- Upper face of a lunar rover's floor. Below it are a 15 mm honeycomb core and a 1.2 mm aluminium sheet.
- Datum: the floor's centre; x across, y along.
- Side walls at x = ±303.8; cross beams at y = ±382.
- M4 screws pass at the corners of these rectangles: 236 x 121 about (80, -306); 136 x 96 about (±110, 280); 176 x 116 about (-100, 70).
- M6 bolts pass at (±220, -20), (±220, 160) and (0, 160).
- Posts of 4.2 mm rise from the lower sheet at the corners of 150 x 90, about (-180, -178), (0, -178) and (180, -178).
- Cable openings of 26 mm at (±250, -85).
- Load: 11 kg of equipment at 6 g, 650 N.
- One a year; every gram counts.

The lower sheet can't carry the equipment alone: 650 N spread over the 605 mm width would bend 1.2 mm of aluminium to about 270 MPa, past its yield. Bonded to the core, this skin works 15.75 mm above that sheet, and the same load puts only about 14 MPa into it. So 0.3 mm of 5052 is enough, at 370 g.

It is laser-cut flat, 605.2 x 763.9 mm. That leaves 1.2 mm to each side wall and almost nothing at the cross beams.

The screw holes are 4.5 and 6.6 mm. The posts stand on the lower sheet and only pass through, so their holes are 7 mm, 1.4 mm clear all round. The skin stays bare, ready for the adhesive.

CAD program (CadQuery, mm):

```python
"""Floor skin."""

import cadquery as cq

LOCK_Y = 418
LOCK_BEAM_W = 72
ROVER_BATTERY, ROVER_MODULE, SPECTROMETER = (260, 145, 90), (160, 120, 80), (200, 140, 170)
BOARD_HOLES = [(x, y) for x in (-75, 75) for y in (-45, 45)]
ROVER_UNITS = {"Rover battery": [(80, -306)], "Rover computer": [(-110, 280)], "Rover radio": [(110, 280)], "Spectrometer": [(-100, 70)]}
UNIT_SIZES = {"Rover battery": ROVER_BATTERY, "Rover computer": ROVER_MODULE, "Rover radio": ROVER_MODULE, "Spectrometer": SPECTROMETER}
ROVER_BOARDS_AT = [(-180, -178), (0, -178), (180, -178)]
BODY_W = 610
BODY_T = 1.2
CROSS_TUBE_Y = (-20, 160)
CROSS_BOLT_X = 220
FLOOR_PORTS = [(-250, -85), (250, -85)]
SKIN_T = 0.3
CLEAR = {3: 3.4, 4: 4.5, 5: 5.5, 6: 6.6, 8: 9, 10: 11}


def shifted(points, by):
    return [(x + by[0], y + by[1]) for x, y in points]


def feet(size):
    """The four tapped holes in the base of a bought box."""
    return [(i * (size[0] / 2 - 12), j * (size[1] / 2 - 12)) for i in (-1, 1) for j in (-1, 1)]


def unit_screws(units):
    return [hole for name, seats in units.items() for seat in seats for hole in shifted(feet(UNIT_SIZES[name]), seat)]


CROSS_BOLTS, BAR_BOLT = [(x, y) for x in (-CROSS_BOLT_X, CROSS_BOLT_X) for y in CROSS_TUBE_Y], (0, CROSS_TUBE_Y[1])

thickness = SKIN_T
standoff = 7

half, end = BODY_W / 2 - 2 * BODY_T, LOCK_Y - LOCK_BEAM_W / 2 - 0.05

result = (
    cq.Workplane("XY")
    .rect(2 * half, 2 * end)
    .extrude(thickness)
    .faces(">Z")
    .workplane(origin=(0, 0, 0))
    .pushPoints(unit_screws(ROVER_UNITS))
    .hole(CLEAR[4])
    .pushPoints(CROSS_BOLTS + [BAR_BOLT])
    .hole(CLEAR[6])
    .pushPoints(FLOOR_PORTS)
    .hole(26)
    .pushPoints([hole for seat in ROVER_BOARDS_AT for hole in shifted(BOARD_HOLES, seat)])
    .hole(standoff)
)
```
